Closing the back of a 1 kW servo motor, this part holds the bearing that locates the shaft and carries the encoder and its cover. The datum is the housing's rear face, rearward positive. The housing offers a 117 mm register, 6.5 mm deep, and four M5 threads on a 136 mm circle at 59.5° and every 90°. The 20 x 47 x 14 mm bearing lies from -8 to 6 mm and takes 440 N across, 600 N rearward and 300 N forward. A clamp plate in front of it has three M4 threads on a 58 mm circle, one at the top. A circlip up to 28 mm across turns just behind the bearing, and a 12 mm shaft neck passes on. The encoder's feet rest at 14.5 mm, held by two M3 screws 41.5 mm apart, level. Its cover, bored 76 mm, meets a face at 12 mm with four M4 screws on a 68 mm square. M8 heads, 13 mm across, pass at 45° on a 145 mm circle. IP65; 20,000 a year.

The shape is a plate with a hub, ribs and bosses on both sides, which suits a die-casting in A380 at this volume. Spigot, bearing seat and encoder seat are then turned.

The hub's face stops at -7.75 mm, so the bearing stands 0.25 mm proud and the clamp plate always grips its outer ring. Rearward thrust goes into a shoulder at 6 mm. Behind that, a 33 mm relief clears the circlip, and the hole narrows to 14 mm round the neck.

The floor is 3.5 mm thick, with six ribs between hub and spigot. Holes for the clamp screws run right through, so they are driven from behind, under the cover. The cover's M4 threads are blind, 9.1 mm deep in their own bosses, because they lie outside its seal. A 75.95 mm ring centres the cover. The corners are notched 64.5 mm from the axis, 1.5 mm clear of an M8 head.

The part in build123d (millimetres):

```python
"""Rear shield."""

from math import copysign, cos, radians, sin, sqrt, tan
from build123d import *

DRAFT, CORE_DRAFT = 1, 2
LEAD_IN, CAST_R = 0.5, 0.8
CLEARANCE = {3: 3.4, 4: 4.5, 5: 5.5}
PITCH = {3: 0.5, 4: 0.7, 5: 0.8, 6: 1.0}
FRAME = 130
FLANGE_T = 14
RIB_W = 3
WALL = 3.5
TIE_PCD = 136
TIE_ANGLE = 59.5
TIE_BORE_D, TIE_BORE_H = 10, 5.5
RIM_WALL = 2.5
CORING_H = 8
SPIGOT_D, SPIGOT_H, ROOM_D = 116.99, 6, 110
GLAND_D, GLAND_W, GLAND_FROM = 114.6, 2.15, 2
HOUSING_L = 100
SHIELD_AT, SHIELD_T = FLANGE_T + HOUSING_L, 12
SHIELD_ARM_W, SHIELD_NOTCH_W = 85, 129
REAR_HUB_D, RELIEF_D, SHAFT_HOLE_D, SHIELD_RIBS = 55, 33, 14, 6
SEAT_D, SEAT_H, CENTRING_D, CENTRING_H = 49, 2.5, 29.985, 1.8  # encoder seat: spigot 30 -0.009/-0.020
BOSS_D, SHIELD_CORING_D, SHIELD_BOSS_D, COVER_THREAD = 9, 116, 14, (9.1, 10.2)
COVER_SPIGOT_D = 75.95
COVER_SCREWS = 68
REAR_BEARING, REAR_BEARING_AT = (20, 47, 14, 28.6), 106  # 6204
REAR_BEARING_END = REAR_BEARING_AT + REAR_BEARING[2]
REAR_BORE = REAR_BEARING[1] + 0.012
RETAINER_PCD = 58
RETAINER_NIP = 0.25
ENCODER_PCD = 41.5
M3_TAP_H = 6.1
M3_DRILL_H = 7


def polar(r, angle):
    return r * cos(radians(angle)), r * sin(radians(angle))


def lean(height, draft=DRAFT):
    """How far a drafted wall of that height leans."""
    return height * tan(radians(draft))


def corners(across, along=None):
    along = along or across
    return [(across / 2, along / 2), (-across / 2, along / 2), (-across / 2, -along / 2), (across / 2, -along / 2)]


TIE_HOLES = [polar(TIE_PCD / 2, TIE_ANGLE + 90 * k) for k in range(4)]
RETAINER_HOLES = [polar(RETAINER_PCD / 2, 90 + 120 * k) for k in range(3)]
ENCODER_HOLES = [(ENCODER_PCD / 2, 0), (-ENCODER_PCD / 2, 0)]


def round_corner(before, corner, after):
    """Start, middle and end of the arc that rounds a corner (u, v, radius); a sharp corner (u, v) is its own start and end."""
    at = Vector(corner[:2])
    if len(corner) == 2:
        return [at]
    back, ahead = (Vector(before[:2]) - at).normalized(), (Vector(after[:2]) - at).normalized()
    half, radius = radians(back.get_angle(ahead) / 2), corner[2]
    return [at + back * (radius / tan(half)), at + (back + ahead).normalized() * (radius / sin(half) - radius), at + ahead * (radius / tan(half))]


def outline(points, plane=Plane.XY):
    """A closed sketch through corners (u, v), or (u, v, radius) where they are rounded."""
    bends = [round_corner(points[k - 1], p, points[(k + 1) % len(points)]) for k, p in enumerate(points)]
    edges = []
    for k, bend in enumerate(bends):
        if (bends[k - 1][-1] - bend[0]).length > 1e-6:
            edges.append(Edge.make_line(bends[k - 1][-1], bend[0]))
        if len(bend) == 3:
            edges.append(Edge.make_three_point_arc(*bend))
    with BuildSketch(plane) as sketch:
        add(Face(Wire(edges)))
    return sketch.sketch


def half_section(points):
    """The sketch of a round feature, through corners (radius, z)."""
    return outline(points, Plane.XZ)


def four_ways(points):
    """The corners of one side, repeated on all four."""
    turned = []
    for _ in range(4):
        turned += points
        points = [(-p[1], p[0], *p[2:]) for p in points]
    return turned


def notched_square(width, arm, notch, radius):
    """Corners of a square with four arms, notched to clear the mounting bolts."""
    root = notch / sqrt(2) - arm / 2
    return four_ways([(root, -arm / 2, 1), (width / 2, -arm / 2, radius), (width / 2, arm / 2, radius), (root, arm / 2, 1)])


def flank(half_width, floor, top):
    """Corners of one drafted side of a rib or boss, from inside the floor up over the radius at its root."""
    root, way = half_width + lean(abs(top - floor), CORE_DRAFT), copysign(1, top - floor)
    return [(root + 1, floor - way), (root + 1, floor - 0.05 * way), (root, floor - 0.05 * way, CAST_R), (half_width, top)]


def rib(floor, top, angle, start, end):
    """A rib that stands on z = floor and runs along the radius at that angle."""
    *side, tip = flank(RIB_W / 2, floor, top)
    side.append((*tip, CAST_R))
    plane = Plane(origin=polar(start, angle), x_dir=polar(1, angle + 90), z_dir=polar(1, angle))
    with BuildPart() as part:
        extrude(outline(side + [(-p[0], *p[1:]) for p in reversed(side)], plane), end - start, dir=polar(1, angle))
    return part.part


def boss(diameter, floor, top):
    """A round boss that stands on z = floor."""
    side = flank(diameter / 2, floor, top)
    with BuildPart() as part:
        revolve(half_section([(0, side[0][1]), *side, (0, top)]), Axis.Z)
    return part.part


def spigot_section(face, way):
    """The spigot of an end shield, standing on z = face, with its O-ring groove and lead-in."""
    r, gland = SPIGOT_D / 2, GLAND_D / 2
    steps = [(0, 0), (r, 0), (r, GLAND_FROM), (gland, GLAND_FROM), (gland, GLAND_FROM + GLAND_W), (r, GLAND_FROM + GLAND_W),
             (r, SPIGOT_H - LEAD_IN), (r - LEAD_IN, SPIGOT_H), (0, SPIGOT_H)]
    return half_section([(radius, face + way * z) for radius, z in steps])


def coring(rim, top, ring_d, bosses, ribs):
    """The drafted pockets that go down from z = top inside a rim; they leave a ring, bosses (places, diameter) and ribs (angle, end) standing."""
    floor = top - CORING_H
    with BuildPart() as pockets:
        extrude(outline(rim, Plane.XY.offset(top)), -CORING_H, taper=CORE_DRAFT)
        fillet(pockets.faces().sort_by(Axis.Z)[0].edges(), CAST_R)
        for places, diameter in [([(0, 0)], ring_d), *bosses]:
            with Locations(*places):
                add(boss(diameter, floor, top), mode=Mode.SUBTRACT)
        add([rib(floor, top + 1, angle + 90 * k, ring_d / 2 - 1, end) for angle, end in ribs for k in range(4)], mode=Mode.SUBTRACT)
    return pockets.part


def shield_coring():
    rim = notched_square(*(size - 2 * RIM_WALL - 2 * lean(SHIELD_T) for size in (FRAME, SHIELD_ARM_W, SHIELD_NOTCH_W)), 1.5)
    return coring(rim, SHIELD_T, SHIELD_CORING_D, [(TIE_HOLES, SHIELD_BOSS_D)], [(TIE_ANGLE, TIE_PCD / 2)])


def tapped_hole(size, tapped, drilled):
    """A blind metric thread that goes down from z = 0, with the rest of its core hole."""
    core = (size - PITCH[size]) / 2
    with BuildPart() as hole:
        revolve(half_section([(0, 0), (size / 2, 0), (size / 2, -tapped), (core, -tapped), (core, -drilled), (0, -drilled - lean(core, 20))]), Axis.Z)
    return hole.part


floor, bore = SHIELD_T - WALL, REAR_BORE / 2
hub_end, shoulder = REAR_BEARING_AT + RETAINER_NIP - SHIELD_AT, REAR_BEARING_END - SHIELD_AT
seat = SHIELD_T + SEAT_H
with BuildPart() as shield:
    extrude(outline(notched_square(FRAME, SHIELD_ARM_W, SHIELD_NOTCH_W, 2)), SHIELD_T, taper=DRAFT)
    fillet(shield.faces().sort_by(Axis.Z)[-1].edges(), CAST_R)
    add(shield_coring(), mode=Mode.SUBTRACT)
    revolve(spigot_section(0, -1), Axis.Z)
    revolve(half_section([(0, floor), (ROOM_D / 2 - lean(floor + SPIGOT_H, CORE_DRAFT), floor, 1.5), (ROOM_D / 2, -SPIGOT_H), (0, -SPIGOT_H)]), Axis.Z, mode=Mode.SUBTRACT)
    add(boss(REAR_HUB_D, floor, hub_end))
    add([rib(floor, 0, 90 + k * 360 / SHIELD_RIBS, REAR_HUB_D / 2 - 1, ROOM_D / 2 + 0.5) for k in range(SHIELD_RIBS)])
    # Bosses for the screws of the retainer and of the cover
    with Locations(*RETAINER_HOLES):
        add(boss(BOSS_D, floor, hub_end))
    with Locations(*corners(COVER_SCREWS)):
        add(boss(BOSS_D, floor, 0))
    add([rib(floor, 1, angle, COVER_SCREWS / sqrt(2), ROOM_D / 2 + 0.5) for angle in range(45, 360, 90)])
    # Spigot of the cover, and the encoder's seat
    ring = COVER_SPIGOT_D / 2
    revolve(half_section([(ring - WALL, SHIELD_T), (ring, SHIELD_T), (ring, seat - LEAD_IN), (ring - LEAD_IN, seat), (ring - WALL + lean(SEAT_H, 10), seat)]), Axis.Z)
    revolve(half_section([(0, SHIELD_T), (SEAT_D / 2 + lean(SEAT_H, 10), SHIELD_T), (SEAT_D / 2, seat), (CENTRING_D / 2, seat), (CENTRING_D / 2, seat + CENTRING_H - LEAD_IN),
                          (CENTRING_D / 2 - LEAD_IN, seat + CENTRING_H), (0, seat + CENTRING_H)]), Axis.Z)
    # Bearing seat, 47 H7, and room for the circlip
    revolve(half_section([(0, hub_end), (bore + LEAD_IN, hub_end), (bore, hub_end + LEAD_IN), (bore, shoulder), (RELIEF_D / 2, shoulder), (RELIEF_D / 2, SHIELD_T),
                          (SHAFT_HOLE_D / 2, SHIELD_T), (SHAFT_HOLE_D / 2, seat + CENTRING_H), (0, seat + CENTRING_H)]), Axis.Z, mode=Mode.SUBTRACT)
    with Locations(*[(x, y, SHIELD_T) for x, y in TIE_HOLES]):
        CounterBoreHole(CLEARANCE[5] / 2, TIE_BORE_D / 2, TIE_BORE_H, SHIELD_T)
    with Locations(*[(x, y, SHIELD_T) for x, y in RETAINER_HOLES]):
        Hole(CLEARANCE[4] / 2)
    with Locations(*[(x, y, SHIELD_T) for x, y in corners(COVER_SCREWS)]):
        add(tapped_hole(4, *COVER_THREAD), mode=Mode.SUBTRACT)
    with Locations(*[(x, y, seat) for x, y in ENCODER_HOLES]):
        add(tapped_hole(3, M3_TAP_H, M3_DRILL_H), mode=Mode.SUBTRACT)

result = shield.part
```
